We need the floor under a row of four cable ports. It also stops a plug that is put in upside down, and it is the front stop for the connectors behind it. Take x back from the circuit board's front edge, y from the row's middle and z up from the board, in mm.

- Ports: middles at y ±5.5 and ±16.5; floor face z 1.29; mouth x -7; row 44.25 wide over its walls. Rim notches at port middles, 2.6 wide at the foot, 0.4 deep.
- Connector fronts: x 10.6.
- Dividers at y -11, 0, 11: lugs 2.2 x 0.25 pass down at x -5.2 and 7.5.
- All five walls, y -22 to 22 at 11 pitch: legs 2.2 x 0.25 pass down at x 3.5.
- Key in each port: 0.65 high, 3.6 across at its foot, 1.25 along x, centred x -4.2.

A wrongly turned plug may be pushed with 62 N. The yearly number is 20,000.

The floor is a flat sheet with slots, so I stamp it from 0.25 mm stainless 304, rolled eighth-hard, in a progressive die. The key can come from the same sheet: two cuts free a strip 1.23 mm wide, which is pushed up into a bridge 0.65 mm high. Its ends rise at 45°, while the edge that faces the plug stays square, so a plug meets a stop and not a ramp.

At 62 N the bridge's two feet see 62 / (2 x 0.25 x 1.23) = 101 MPa in shear, with bending on top. For a strip held at both ends, with the push spread over its 3.6 mm, that is 62 x 3.6 / 12 = 18.6 Nmm on 0.25 x 1.23² / 6 = 0.063 mm³, or 295 MPa. Soft 304 yields at about 230 MPa, so a soft key could bend under a forced plug, and its 1.25 mm along x is given. That is why the sheet is eighth-hard: it yields at 380 MPa or more, 1.3 times the stress. I go no harder, because pushing the key up stretches its strip from 3.6 to about 4.1 mm, or 14%, and quarter-hard sheet, with an elongation of about 10%, could tear. The key is still the weak spot, and it has to be tested with a plug forced in the wrong way round.

Slots of 2.35 x 0.38 mm pass the lugs and legs with play. At the outer walls they break out through the edge. The rear edge ends at x 10.575, 0.025 mm short of the connectors, so it stops them without pinching.

The part in CadQuery (millimetres):

```python
"""Cage floor. Its rear edge is the receptacles' front stop."""

import math

import cadquery as cq

PORTS = 4
PORT_PITCH = 11
PORT_H = 10.76
CAGE_T = 0.25  # stainless 304, eighth-hard: a soft key would yield under a forced plug
MOUTH_X = -7
CAGE_H = 12.3
LEG_XS = (3.5, 16.8)
NOTCH_W, NOTCH_DEPTH = 2.6, 0.4
LUG_XS = (-5.2, 15.85, 28)
LUG_W = 2.2
SLOT_W = 0.38
SLOT_PLAY = 0.15
FLOOR_LUG_X = 7.5
BRIDGE_X, BRIDGE_L, BRIDGE_W, BRIDGE_H = -4.2, 3.6, 1.25, 0.65  # the key that stops a plug put in upside down
RECEPTACLE_X = 10.6
RECEPTACLE_PLAY = 0.025
CAGE_W = PORTS * PORT_PITCH + CAGE_T
ROOF_Z = CAGE_H - CAGE_T
FLOOR_Z = ROOF_Z - PORT_H
PORT_YS = [(i - (PORTS - 1) / 2) * PORT_PITCH for i in range(PORTS)]
WALL_YS = [(i - PORTS / 2) * PORT_PITCH for i in range(PORTS + 1)]
DIVIDER_YS = WALL_YS[1:-1]


def bridge():
    """A bridge of bent sheet along Y, with the middle of its feet at z = 0."""
    t, end = CAGE_T, BRIDGE_L / 2
    h = t / 2
    k = h * math.tan(math.radians(22.5))  # shift of the sheet's corners at a 45 degree bend
    half = [
        (BRIDGE_H - end - k, BRIDGE_H + h),
        (-end - k, h),
        (-end - t, h),
        (-end - t, -h),
        (-end + k, -h),
        (BRIDGE_H - end + k, BRIDGE_H - h),
    ]
    body = (
        cq.Workplane("YZ")
        .polyline(half + [(-y, z) for y, z in reversed(half)])
        .close()
        .extrude(BRIDGE_W / 2 - 0.01, both=True)
    )
    # inside of the bends, then outside
    body = (
        body.edges("|X")
        .filter(lambda e: abs(e.Center().y) < end + t / 2 and 0 < e.Center().z < BRIDGE_H)
        .fillet(t / 2)
    )
    return (
        body.edges("|X")
        .filter(lambda e: abs(e.Center().y) < end + t / 2 and not 0 < e.Center().z < BRIDGE_H)
        .fillet(3 * t / 2)
    )


t, z = CAGE_T, FLOOR_Z - CAGE_T / 2
floor = cq.Workplane("XY", origin=(MOUTH_X, 0, FLOOR_Z - t)).box(
    RECEPTACLE_X - RECEPTACLE_PLAY - MOUTH_X, CAGE_W, t, centered=(False, True, False)
)

# at the middle of each port: the notch in the rim
notch = (
    cq.Workplane("XY", origin=(MOUTH_X, 0, FLOOR_Z - 2 * t))
    .polyline([
        (0, -NOTCH_W / 2 - NOTCH_DEPTH),
        (NOTCH_DEPTH, -NOTCH_W / 2),
        (NOTCH_DEPTH, NOTCH_W / 2),
        (0, NOTCH_W / 2 + NOTCH_DEPTH),
    ])
    .close()
    .extrude(3 * t)
)
for y in PORT_YS:
    floor = floor.cut(notch.translate((0, y, 0)))

slots = (
    cq.Workplane("XY", origin=(0, 0, FLOOR_Z - 2 * t))
    .pushPoints([(x, y) for x in (LUG_XS[0], FLOOR_LUG_X) for y in DIVIDER_YS] + [(LEG_XS[0], y) for y in WALL_YS])
    .rect(LUG_W + SLOT_PLAY, SLOT_W)
    .extrude(3 * t)
)
windows = (
    cq.Workplane("XY", origin=(0, 0, FLOOR_Z - 2 * t))
    .pushPoints([(BRIDGE_X, y) for y in PORT_YS])
    .rect(BRIDGE_W, BRIDGE_L)
    .extrude(3 * t)
)
floor = floor.cut(slots).cut(windows)

key = bridge()
for y in PORT_YS:
    floor = floor.union(key.translate((BRIDGE_X, y, z)))

result = floor
```
